When a pole overheats, its bimetal has to pull the trip lever. Please design the piece that connects them, at 1,000,000 a year.

Measure forwards from the bimetal's rear face and sideways from the pole's middle plane. Everything lies at one height.

- **Bimetal:** 7 mm wide, centred on the middle plane. Its rear face is free for a joint, and has to move backwards by about 1.5 mm to trip the lever.
- **Trip lever:** 2.9 to 4.9 mm to one side. With the breaker on, its hook has a forward-facing surface at 9.8 mm. Leave 0.4 mm of idle travel before the part touches it. With the breaker off, the hook swings clear.
- **Case wall:** 7.5 mm to that side.
- **Braid welds:** with the breaker off, they lie about 11 mm forwards and reach 2.1 mm from the middle plane. They must not be touched.

The lever needs an estimated 4.4 N at most, still to be tested. At a trip the strip is about 100 K above ambient.

A rigid pull over about 10 mm, round the side of a lever, can be made from one bent wire. I choose 1.2 mm stainless 304, which needs no plating and can be spot welded to the strip as it is.

The wire is a U with unequal legs. The long leg, 9 mm to the bar's centre line, lies across the bimetal and touches 6.3 mm of its 7 mm width, which gives the weld length. The bar runs forwards 6.2 mm from the middle plane, with 0.7 mm of air to both lever and case wall.

The short leg turns in ahead of the hook. The legs are 11.4 mm apart on their centre lines, which sets the 0.4 mm of idle travel. The short leg stops 3 mm from the middle plane, 0.9 mm clear of the braid welds, and still covers 1.9 mm of the lever's thickness.

The pull acts about 2.25 mm off the bar, so the bending stress is 4.4 × 2.25/0.17 = 58 MPa, which is low for this wire.

The model, in build123d:

```python
"""Pull link.

The origin is where the centre lines of long leg and bar meet: 6.2 mm to the lever's side of the pole's middle plane
and 0.6 mm behind the bimetal's rear face. y runs forwards, x away from the middle plane.
"""

from build123d import *

WELD_ROOM = 3  # the short leg ends this far from the pole's middle plane, clear of the braid welds
PULL_D = 1.2
PULL_X = 6.2
PULL_L = 11.4
PULL_LEGS = (9, PULL_X - WELD_ROOM)


def discs(diameter, *centres, mode=Mode.ADD):
    with Locations(*centres or [(0, 0)]):
        Circle(diameter / 2, mode=mode)


wire = PULL_D
span = PULL_L
legs = PULL_LEGS

with BuildPart() as staple:
    with BuildLine():
        FilletPolyline((-legs[0], 0), (0, 0), (0, span), (-legs[1], span), radius=wire)
    with BuildSketch(Plane.YZ.offset(-legs[0])):
        discs(wire)
    sweep()

result = staple.part
```
